This part joins the top of a positioner strut to its ball socket. Distances run from the ball's centre towards the strut.

- Socket: bronze, spherical, Ø22, with a Ø12 hole at its far pole. The rim of that hole lies 33° from the axis.
- Keeper round the neck: opening Ø15.1 at 8 to 8.5 mm, widening to Ø16 at 10.5 mm. The fixed parts end at 12 mm.
- Strut rod: Ø12 end face at 17 mm, tapped M6, 11.5 mm deep.
- The rod is tightened to 2.5 N m after the ball is in its socket, so the stud must be held from outside meanwhile.
- Swing 12° in any direction, under 500 N of push or pull.
- The ball must run smoothly in bronze for years, indoors and greased.
- 120 a year.

The ball's surface decides the material: stainless 420, turned, hardened through, and ground on the ball to Ø21.96.

At 12° the keeper's opening leaves a neck radius of about 5.6 mm. I make the neck Ø9, which keeps 1.1 mm free all round. Two flats, 8 mm across, start at 12.5 mm, just outside the fixed parts, and run to the shoulder at 17 mm. A thin spanner holds the stud there.

The M6 end is 11 mm long and ends within the rod's tapped length. Under the shoulder I cut a round relief instead of a sharp groove, because the part is quenched. It is the weakest section, Ø4.5 or 15.9 mm². Tightening to 2.5 N m pulls about 2.1 kN through it, which is 131 MPa and easy for hardened 420.

The ball ends in a Ø4 flat at the pole. Even at full swing that flat stays inside the socket's hole.

The part in build123d (millimetres):

```python
"""Ball stud."""

from build123d import *

BALL_D, BALL_PLAY, BALL_POLE = 22, 0.04, 10.8
NECK_D, NECK_Z, NECK_AF, NECK_FLAT_Z = 9, 17, 8, 12.5
STUD_M, STUD_L = 6, 11  # upper stud
RUN_OUT, RELIEF_CUT = 2, 0.75  # thread reliefs
UP = (Align.CENTER, Align.CENTER, Align.MIN)


def stud_ball():
    with BuildPart() as ball:
        Sphere((BALL_D - BALL_PLAY) / 2)
        split(bisect_by=Plane.XY.offset(-BALL_POLE))
    return ball.part


def stud_section(r, end, tip, taper):
    """Neck and shank, with a round relief under the shoulder, since the stud is quenched"""
    with BuildSketch(Plane.XZ) as section:
        Polygon((0, 0), (NECK_D / 2, 0), (NECK_D / 2, NECK_Z), (r, NECK_Z), (r, end - taper), (tip, end), (0, end), align=None)
        with Locations((STUD_M / 2 - RELIEF_CUT, NECK_Z + RUN_OUT / 2)):
            SlotOverall(NECK_D, RUN_OUT, align=(Align.MIN, Align.CENTER), mode=Mode.SUBTRACT)
    return section.sketch


ball, section = stud_ball(), stud_section(STUD_M / 2, NECK_Z + STUD_L, STUD_M / 2 - 0.7, 0.7)
with BuildPart() as stud:
    add(ball)
    revolve(section)
    with Locations(*[(0, s * (NECK_AF / 2 + 1), NECK_FLAT_Z) for s in (-1, 1)]):
        Box(NECK_D, 2, NECK_Z - NECK_FLAT_Z, align=UP, mode=Mode.SUBTRACT)

result = stud.part
```
